For a toy's infrared handset, 100,000 a year, design the front shell that a child of six holds and presses on. Sizes are in mm from the shells' parting plane (forward), the middle (x) and the lower end (z). The back shell sends four 2.3 x 8 screws forward at x ±19.7, z 30 and x ±21.6, z 100, with their heads 2.2 behind the parting. A circuit board's face lies 6 forward; on it rests a rubber key mat, 33 wide and 1.15 thick, from z 74.5 to 119.3, which this shell must clamp. Its nine keys rise to 11.8, within x ±14 and z 77 to 118. A decorative panel, 1.3 thick and up to 40.4 wide, is cemented on round the keys, with four 2.3 pegs at x ±13.6, z 13 and x ±17.3, z 80. The back shell's cell box reaches 6.85 forward, within x ±16.2 and z 6.2 to 63.9. Under the panel, three things stand further forward: the cells' two solder tabs at x ±7.5, z 62.4, to 8.1; the 4.4 heads of the board's two screws at x ±11, z 71, to 7.9; and the back of a slot in the panel, within x ±8 and z 53.3 to 57.7, which comes down to 7.85. A 3 mm indicator lamp on the board, at x 0, z 117.4, stands out through the panel. A 3 mm emitter looks out of the upper end on the parting plane. The handset may measure 140 x 70 and falls from 0.9 m.

The shell has to clamp the mat, seat the panel and feel secure in a small hand. It is moulded in white ABS with 1.5 mm side walls and drawn straight forward. The solid pads thicken the wall to 2.7 mm at the sides and 2.9 mm at the nose, and to about 4 mm along their front edges, where sink will show. The hollow should be carried out behind them, to 1.5 mm from their outer sides and straight up to 7.1 mm forward; that leaves 2.6 mm under their front faces, where slight sink can still show.

Its front wall's underside lies 7.1 mm forward, which leaves 1.1 mm over the board for a 1.15 mm mat: a light squeeze that holds it without screws. The key window is 29.2 mm wide at most, so a rim of 1.9 mm bears on the mat at either side. The window runs on down to z 53, to clear the solder tabs, the screws' heads and the back of the panel's slot; the mat's lower edge therefore lies free between its clamped sides.

The panel lies in a recess whose floor is at 8.3 mm, so the wall under it is 1.2 mm. The recess is 0.12 mm larger all round, and four 2.5 mm holes take the pegs. Three pairs of raised ribs beside the panel's legs give the fingers grip.

Four posts with 1.8 mm pilots take the screws; their 3.8 mm spigots line up the shells. Half of a 3.2 mm hole at the end lets the emitter out.

CAD program (CadQuery, mm):

```python
"""Handset top. Face shell with side pads, scoops, grip ribs and the recess of the face panel. Forward is -y."""

import math
import cadquery as cq

WALL = 1.5
DRAFT = 1
PIN_DRAFT = 0.8
PLAY = 0.2
LINE_W, LINE_DEPTH = 0.7, 0.4  # panel lines
PEG_HOLE = 2.5
CORE_DRAFT = 0.55
FAR = 60
PILOT = 1.8
BOSS_D = 4.6
SPIGOT_D = 3.8
SPIGOT_H = 0.8
LAMP_D = 3
HANDSET = ((0, 0.8), (16, 0.8), (24.4, 6), (26.6, 33, 20), (24.6, 51, 20), (26.3, 66), (28.8, 74), (28.8, 89), (26, 116), (20.3, 123.6), (0, 123.6))
HANDSET_FACE, DECK, UNDER_DECK, PAD_H = 9, 8.3, 7.1, 9.7
SIDE_PAD = ((19.9, 89.5), (29.3, 79.5), (30, 80.5), (30, 89), (27, 117.5), (23.5, 117.8), (17.2, 112.6), (18.2, 91.5))
SIDE_PAD_LINE = ((25, 113.5), (21.3, 110.5), (22, 92.8), (27.5, 87.3))
SCOOPS = ((PAD_H - 1, ((31, 108.8), (23.6, 107.3), (24, 94), (31, 88))), (HANDSET_FACE - 0.5, ((30, 78), (25.5, 76), (21.8, 69), (19.8, 57, 4), (24, 50.5), (30, 50.5))),
          (HANDSET_FACE - 0.5, ((15.6, 120.2), (18.8, 120.2), (20.8, 117.3), (17.6, 114.8))))  # floor and outline: in the side pads, at the waist, beside the nose
NOSE_NOTCH = ((0, 122.6), (8.6, 122.6), (10.5, 126), (0, 126))
NOSE_PAD, BUMPER = ((0, 120), (9.7, 120), (12.6, 122.6), (13.6, 125), (0, 125)), ((0, 0), (16.2, 0), (24.8, 5.3), (25.2, 11.5), (18.8, 11.5), (14.9, 4.1), (9.4, 5.4), (0, 5.4))
GRIP, GRIP_Z, GRIP_PITCH, GRIPS = ((15.4, 9), (15.4, 4), (22, -3.5), (22, 1.5)), 23, 9.2, 3
PANEL = ((0, 119.7), (9.8, 119.7), (12.8, 122), (16.7, 112.6), (17.7, 91), (19.7, 88.8), (20.2, 76), (16.4, 67.7), (12.9, 62), (12.6, 29.8), (18.3, 11.7), (14.7, 4.6), (9.9, 5.9), (10.5, 15.8), (5, 29.2), (4.5, 45.3), (5.7, 47.3), (5.7, 52.6, 1.2), (0, 52.6))
PANEL_PEGS = ((-13.6, 13), (13.6, 13), (-17.3, 80), (17.3, 80))
KEY_WINDOW = ((0, 53), (8, 53), (10.5, 60), (14.2, 68), (14.6, 86), (14.6, 118), (3, 118.5), (2, 119.2), (0, 119.2))
RC_SCREWS = ((-19.7, 30), (19.7, 30), (-21.6, 100), (21.6, 100))
EMITTER_Z = 120.3


def lean(degrees):
    return math.tan(math.radians(degrees))


def both(points):
    """A symmetric outline from its right half."""
    return (*points, *((-p[0], *p[1:]) for p in points[::-1] if p[0]))


def flipped(points):
    return tuple((-p[0], *p[1:]) for p in points)


def sides(points):
    return [points, flipped(points)]


def stroke(line, width):
    """The outline of a band of that width along a line."""
    at = [cq.Vector(*p) for p in line]
    ways = [(b - a).normalized() for a, b in zip(at, at[1:])]
    steps = [cq.Vector(-(a + b).y, (a + b).x) * (width / 2 / (1 + a.dot(b))) for a, b in zip(ways[:1] + ways, ways + ways[-1:])]
    return tuple(((p + s * k).x, (p + s * k).y) for k in (1, -1) for p, s in list(zip(at, steps))[::k])


def outline(level, points, grow=0.0):
    """A closed wire through (x, z) or (x, z, corner radius), grown all round, at a level in front of the XZ plane."""
    at = [cq.Vector(*p[:2]) for p in points]
    turn = math.copysign(1, sum(a.cross(b).z for a, b in zip(at, at[1:] + at[:1])))
    corners = []
    for k, p in enumerate(at):
        a, b = (p - at[k - 1]).normalized(), (at[(k + 1) % len(at)] - p).normalized()
        p = p + cq.Vector((a + b).y, -(a + b).x) * (turn * grow / (1 + a.dot(b)))
        if len(points[k]) > 2:
            half = a.getAngle(b) / 2
            r = max(points[k][2] + grow * turn * math.copysign(1, a.cross(b).z), 0.1)
            corners.append((p - a * (r * math.tan(half)), p + (b - a).normalized() * (r * (1 / math.cos(half) - 1)), p + b * (r * math.tan(half))))
        else:
            corners.append((p,))
    path = cq.Workplane("XZ", origin=(0, -level, 0)).moveTo(corners[0][0].x, corners[0][0].y)
    for k, c in enumerate(corners):
        if k:
            path = path.lineTo(c[0].x, c[0].y)
        if len(c) > 1:
            path = path.threePointArc((c[1].x, c[1].y), (c[2].x, c[2].y))
    return path.close().val()


def stack(*levels):
    """A solid through outlines at rising levels: (level, points) or (level, points, grow)."""
    return cq.Solid.makeLoft([outline(*level) for level in levels], True)


def prism(points, root, tip, draft, grow=0.0):
    """An outline drawn from root to tip, narrowing by the draft; it has its sizes at the root."""
    return stack((root, points, grow), (tip, points, grow - lean(draft) * (tip - root)))


def group(solids):
    return cq.Workplane("XZ").newObject(solids)


def boss(x, z):
    """A post that takes a screw's thread; the room is cut round it."""
    foot, forward = cq.Vector(x, 0, z), cq.Vector(0, -1, 0)
    post = cq.Solid.makeCone(BOSS_D / 2, BOSS_D / 2 + lean(PIN_DRAFT) * FAR, FAR, foot, forward)
    bore = cq.Solid.makeCone(PILOT / 2, PILOT / 2 - lean(CORE_DRAFT) * FAR, FAR, foot, forward)
    return post.cut(bore)


def handset_skin(deep, inset=0.0):
    return stack((0, both(HANDSET), -inset), (deep - 3 + inset * 0.6, both(HANDSET), -inset - 0.15), (deep, both(HANDSET), -2.2 - inset * 0.6))


pads = [stack((0, p), (PAD_H - 1, p, -0.17), (PAD_H, p, -0.75)) for p in (*sides(SIDE_PAD), both(NOSE_PAD), both(BUMPER))]
grips = [
    stack((7.5, p), (HANDSET_FACE + 0.1, p), (HANDSET_FACE + 0.5, p, -0.4))
    for k in range(GRIPS)
    for p in sides(tuple((u, v + GRIP_Z + k * GRIP_PITCH) for u, v in GRIP))
]
room = group([handset_skin(UNDER_DECK, WALL)]).cut(group([boss(*p) for p in RC_SCREWS]))
spigots = cq.Workplane("XZ").pushPoints(RC_SCREWS).circle(SPIGOT_D / 2).circle(PILOT / 2).extrude(-SPIGOT_H)
panel = prism(both(PANEL), DECK, FAR / 4, -DRAFT, 0.12)
pad_lines = [prism(stroke(p, LINE_W), PAD_H - LINE_DEPTH, 12, 0) for p in sides(SIDE_PAD_LINE)]
scoops = [prism(p, floor, 12, -15) for floor, half in SCOOPS for p in sides(half)]
nose_notch = prism(both(NOSE_NOTCH), PAD_H - 0.6, 12, -15)
key_window = prism(both(KEY_WINDOW), 5, 12, -DRAFT)
emitter_hole = cq.Workplane("XY", origin=(0, 0, EMITTER_Z)).circle((LAMP_D + PLAY) / 2).extrude(127 - EMITTER_Z)
peg_holes = cq.Workplane("XZ", origin=(0, -5, 0)).pushPoints(PANEL_PEGS).circle(PEG_HOLE / 2).extrude(12 - 5)

result = (
    group([handset_skin(HANDSET_FACE)])
    .union(group(pads))
    .union(group(grips))
    .cut(room)
    .union(spigots)
    .cut(group([panel]))
    .cut(group(pad_lines))
    .cut(group([*scoops, nose_notch]))
    .cut(group([key_window]))
    .cut(emitter_hole)
    .cut(peg_holes)
)
```
